- Closes the rear of a double-walled steel cabinet, 1,650 mm high. It is the last outer wall to go on, pushed in from behind.
- Positions are from the cabinet's centre (x), front face (y) and underside (z).
- Outer sides: inner faces at x = ±544, ending at y = 460.
- Base and top: each has a 20 mm rear flange whose outer face is at y = 458.8, and 20 mm side flanges lying against the outer sides.
- Two spacers from the inner wall end at y = 458.8, at z = 550 and 1,100.
- Stability: about 31 kg of doors can stand open at 90 degrees in front of the empty cabinet, so weight at the rear is welcome.
- Indoors, in a workshop. 3,000 a year.

This wall has to drop in from behind and still offer something to weld to. It is a flat DC01 panel, 1,088 x 1,650 mm, with 20 mm flanges folded forward to fit inside the sides. It is laser-cut, folded, welded and then powder coated with the body.

The flanges stop 60 mm short of the top and bottom edges, because there they would run into the side flanges of top and base. Small reliefs end each fold cleanly.

I use 1.2 mm sheet. The panel weighs 17.5 kg, which is 2.9 kg more than at 1 mm. All of it sits at the rear edge, where it adds about 8 N to the forward pull at the top that would tip the cabinet. That is a small gain, but it comes without another piece.

The part in CadQuery (millimetres):

```python
"""Back. The origin is the middle of its rear face, at x = 0, y = 460 and z = 825 in the cabinet."""

import cadquery as cq

WIDTH = 1090
HEIGHT = 1650
SHEET = 1
HEAVY = 1.2
LAP = 20
X_OUT = WIDTH / 2

x, z, relief = X_OUT - SHEET, HEIGHT / 2 - 3 * LAP, 1.5 * HEAVY


def channel_block(half_width, top, radius):
    """A block from the flanges' front edges back to y = top, its two long rear edges rounded."""
    return (
        cq.Workplane("XY", origin=(0, -LAP, 0))
        .box(2 * half_width, top + LAP, 2 * z, centered=(True, False, True))
        .edges("|Z and >Y")
        .fillet(radius)
    )


# Sheet folded square, with an inside radius of one thickness
folded = channel_block(x, 0, 2 * HEAVY).cut(channel_block(x - HEAVY, -HEAVY, HEAVY))

# Flat ends, joined to the folded sheet between the bend reliefs
necks = (
    cq.Workplane("XZ")
    .pushPoints([(0, s * (z + relief / 2)) for s in (-1, 1)])
    .rect(2 * (x - 3 * HEAVY), relief)
    .extrude(HEAVY)
)
ends = (
    cq.Workplane("XZ")
    .pushPoints([(0, s * (z + relief + HEIGHT / 2) / 2) for s in (-1, 1)])
    .rect(2 * x, HEIGHT / 2 - z - relief)
    .extrude(HEAVY)
)

result = folded.union(necks).union(ends)
```
